Under an encoder's glass disc lies a photo array, and this board holds it. Design the blank only. Datum: the shaft's axis and the top of two metal pads; the array is at 0°.
- Pads are 5 mm wide with round ends, and reach from 12 to 22 mm radius at -28° and 60°. Each has a 2.5 mm dowel at 14.5 mm radius and an M2 thread at 19.5 mm.
- Array: 5 x 5 x 0.9, centred at 14.5 mm radius. Its top must be 0.3 mm below the disc, whose underside is 2 mm above the pads.
- Header to the next board: 2 x 5 round pins, 0.5 mm thick, 1.27 pitch, centred at 19 mm radius and 30°, rows of five running tangentially.
- A fixed hub fills 10 mm radius. A ring wall stands at 22.5 mm, with 4.8 mm bosses at 19.5 mm radius and 90, 210 and 308°.
- Near 100 °C; 20,000 a year.

The optical gap fixes the thickness: 2 mm less 0.9 for the array and 0.3 for the gap leaves 0.8 mm. Standard FR4 comes in that.

A full ring would run into the bosses, so I cut a sector from -39° to 71°. It spans both pads, the array and the header, and stays about 2 mm clear of the nearest boss. Its radii are 10.8 and 22 mm, 0.8 mm off the hub and 0.5 mm off the wall, with the corners rounded.

The array has to lie true under tracks with a pitch of hundredths of a millimetre, so dowels place the board, not screws. Their holes are 2.55 mm, and they stand at the array's own radius. The M2 screws get 2.2 mm holes and only clamp. Ten 0.65 mm holes take the header's pins.

The model, in CadQuery:

```python
"""Detector board."""

import math
import cadquery as cq

DETECTOR_BOARD = (10.8, 22, 0.8)  # inner and outer radius, thickness
TRACK_R = 14.5
BOARD_SCREW_R = 19.5
BOARD_HOLE = 2.2
BOARD_DOWEL = (2.5, 6)  # ISO 2338
BOARD_DOWEL_HOLE = BOARD_DOWEL[0] + 0.05
DETECTOR_SCREW_ANGLES = (-28, 60)
DETECTOR_SPAN = (-39, 71)
HEADER_AT = (19, 30)  # radius, angle
HEADER_PITCH = 1.27
HEADER_ROWS = 5
HEADER_HOLE = 0.65


def polar(r, angle):
    return r * math.cos(math.radians(angle)), r * math.sin(math.radians(angle))


DETECTOR_HOLES = [polar(BOARD_SCREW_R, a) for a in DETECTOR_SCREW_ANGLES]
DETECTOR_DOWELS = [polar(TRACK_R, a) for a in DETECTOR_SCREW_ANGLES]
HEADER = cq.Plane(origin=(*polar(*HEADER_AT), 0), xDir=(*polar(1, HEADER_AT[1]), 0), normal=(0, 0, 1))

inner, outer, thickness = DETECTOR_BOARD
first, last = DETECTOR_SPAN
middle = (first + last) / 2

header_holes = (
    cq.Workplane(HEADER)
    .rarray(HEADER_PITCH, HEADER_PITCH, 2, HEADER_ROWS)
    .circle(HEADER_HOLE / 2)
    .extrude(thickness)
)

board = (
    cq.Workplane("XY")
    .moveTo(*polar(inner, first))
    .lineTo(*polar(outer, first))
    .threePointArc(polar(outer, middle), polar(outer, last))
    .lineTo(*polar(inner, last))
    .threePointArc(polar(inner, middle), polar(inner, first))
    .close()
    .extrude(thickness)
    .edges("|Z")
    .fillet(1)
    .faces(">Z")
    .workplane(origin=(0, 0, 0))
    .pushPoints(DETECTOR_HOLES)
    .hole(BOARD_HOLE)
    .pushPoints(DETECTOR_DOWELS)
    .hole(BOARD_DOWEL_HOLE)
    .cut(header_holes)
)

result = board
```
